- Drives a walking toy's crankshaft, but lets go when a child holds a leg, and falls back into step afterwards.
- Datum: the end face of the crank's hub, which is acetal and turns with the shaft.
- That face, 7.2 mm across, has three notches at 0, 90 and 210°, anticlockwise seen from the spring's end. They are 0.8 mm deep and take 0.7 mm of engagement. Their flanks rise at 50° to 0.15 mm below the face, where shallow ramps 1 mm long lead out.
- Shaft: steel, 4 mm thick, with a flat 0.5 mm deep.
- A spring 6 mm across, of 0.5 mm wire, presses towards the hub with 3.3 N. Its seat is 7.8 mm from the datum.
- Driving gear: 32 teeth, module 0.5, 20°, 3 mm wide, starting 0.3 mm from the datum, with its axis 16.05 mm away.
- One tooth must line up with the 0° notch.
- The axle needs about 9 mN m; a stalled motor could force 70.
- Greased; 400,000 a year.

The shaft must not turn with the gear directly, so the bore is a plain 4.1 mm that turns and slides. Three dogs on the end face do the driving.

They stand 0.8 mm out. Of that, 0.7 mm engages, 0.55 mm of it on the 50° flanks, and 0.1 mm is a gap, which keeps the load on the flanks. Between 2.2 and 3.4 mm radius, the spring holds about 3.3 × 2.8 × tan 50° = 11 mN m before friction. That is above the 9 mN m needed, and the estimated 30 mN m with grease is below 70. The uneven angles let all three dogs drop in at only one position in a turn.

The gear has 32 teeth of module 0.5 to match its driver. A 7.2 mm hub carries the spring on its far end and guides the gear along the shaft.

Acetal slides well on the steel shaft. The crank's hub is acetal too, and that pair wears and squeaks when dry, so the notches rely on the grease. Moulding forms teeth and dogs in one core, so their angle to each other is fixed by the tool.

The model, in FreeCAD:

```python
"""Crank gear. It runs and slides on the shaft, and drives it only by its dogs.

z = 0 is the teeth's end nearest the crank's hub, 0.3 mm from the datum; z points towards the spring.
"""

import math
import FreeCAD as App
import Part
from FreeCAD import Vector

RIB_DRAFT = 0.6  # of ribs, bosses and hidden walls
MODULE = 0.5
GEAR_TEETH = 32
BACKLASH = 0.08
GEAR_W = 3
GEAR_Y = 11
HUB_Y = 3.5
CRANK_HUB_D = 7.2
CRANK_GEAR_BORE = 4.1
COLLAR, WEB_POCKET = 0.2, 0.8  # the gear's hub stands this far out of the face that looks towards the datum; the depth to which both faces are cored
DOG_ANGLES, DOG_RADII, DOG_TIP, DOG_H, DOG_RAMP, DOG_GAP = (0, 90, 210), (2.2, 3.4), 0.5, 0.7, 50, 0.1  # the gap keeps the dogs on their flanks


def post(d, start, end, angle=RIB_DRAFT):
    """A boss or core pin of diameter d at the depth start."""
    long = abs(end - start)
    way = Vector(0, 0, math.copysign(1, end - start))
    return Part.makeCone(d / 2, d / 2 + long * math.tan(math.radians(angle)), long, Vector(0, 0, start), way)


def toothed(teeth, backlash=BACKLASH):
    """Outline of an involute gear of 20 degrees."""
    pitch, pressure = MODULE * teeth / 2, math.radians(20)
    base, root, tip = pitch * math.cos(pressure), pitch - 1.25 * MODULE, pitch + MODULE

    def involute(a):
        return math.tan(a) - a

    def half(r):
        return math.degrees((MODULE * math.pi / 2 - backlash) / (2 * pitch) + involute(pressure) - involute(math.acos(min(base / r, 1))))

    def at(r, angle):
        a = math.radians(angle)
        return Vector(r * math.cos(a), r * math.sin(a), 0)

    start = max(base, root)
    middle = (start + tip) / 2 - 0.08
    edges = []
    for k in range(teeth):
        mid = 360 * k / teeth
        if base > root:
            edges.append(Part.makeLine(at(root, mid - half(root)), at(base, mid - half(base))))
        edges.append(Part.Arc(*[at(r, mid - half(r)) for r in (start, middle, tip)]).toShape())
        edges.append(Part.Arc(at(tip, mid - half(tip)), at(tip, mid), at(tip, mid + half(tip))).toShape())
        edges.append(Part.Arc(*[at(r, mid + half(r)) for r in (tip, middle, start)]).toShape())
        if base > root:
            edges.append(Part.makeLine(at(base, mid + half(base)), at(root, mid + half(root))))
        edges.append(Part.Arc(at(root, mid + half(root)), at(root, mid + 180 / teeth), at(root, mid + 360 / teeth - half(root))).toShape())
    return Part.Face(Part.Wire(edges))


def web_pockets(teeth, hub):
    """Rings that core a wheel out from both faces and leave a web."""
    rim = MODULE * (teeth - 2.5) - 2.6
    return [post(rim, face, face + way * WEB_POCKET, -5).cut(post(hub, face, face + way * WEB_POCKET, 5)) for face, way in ((0, 1), (GEAR_W, -1))]


def spur_gear(bore, hub):
    gear = toothed(GEAR_TEETH).extrude(Vector(0, 0, GEAR_W))
    for pocket in web_pockets(GEAR_TEETH, hub + 0.2):
        gear = gear.cut(pocket)
    gear = gear.fuse(post(hub, GEAR_Y - HUB_Y, 1))
    gear = gear.fuse(Part.makeCylinder(hub / 2, 1 + COLLAR, Vector(0, 0, -COLLAR)))
    gear = gear.cut(Part.makeCylinder(bore / 2, 30, Vector(0, 0, -15))).removeSplitter()
    mouth = [e for e in gear.Edges if isinstance(e.Curve, Part.Circle)
             and abs(e.Curve.Radius - bore / 2) < 1e-4 and abs(e.CenterOfMass.z + COLLAR) < 1e-4]
    return gear.makeChamfer(0.3, mouth)


def dogs(z, angles):
    """The clutch's dogs, which point to -z from the height z."""
    high, slope = DOG_GAP + DOG_H, 1 / math.tan(math.radians(DOG_RAMP))
    flank = [(DOG_TIP / 2 + (high - depth) * slope, depth) for depth in (-0.1, high)]
    corners = [Vector(DOG_RADII[0], way * out, z - depth) for way in (-1, 1) for out, depth in flank[::-way]]
    section = Part.Face(Part.makePolygon(corners + corners[:1]))
    dog = section.extrude(Vector(DOG_RADII[1] - DOG_RADII[0], 0, 0))
    dog = dog.common(Part.makeCylinder(DOG_RADII[1], 3, Vector(0, 0, -2)))
    return [dog.rotated(Vector(0, 0, 0), Vector(0, 0, 1), angle) for angle in angles]


gear = spur_gear(CRANK_GEAR_BORE, CRANK_HUB_D)
gear = gear.fuse(dogs(-COLLAR, DOG_ANGLES)).removeSplitter()

result = gear
Part.show(result)
```
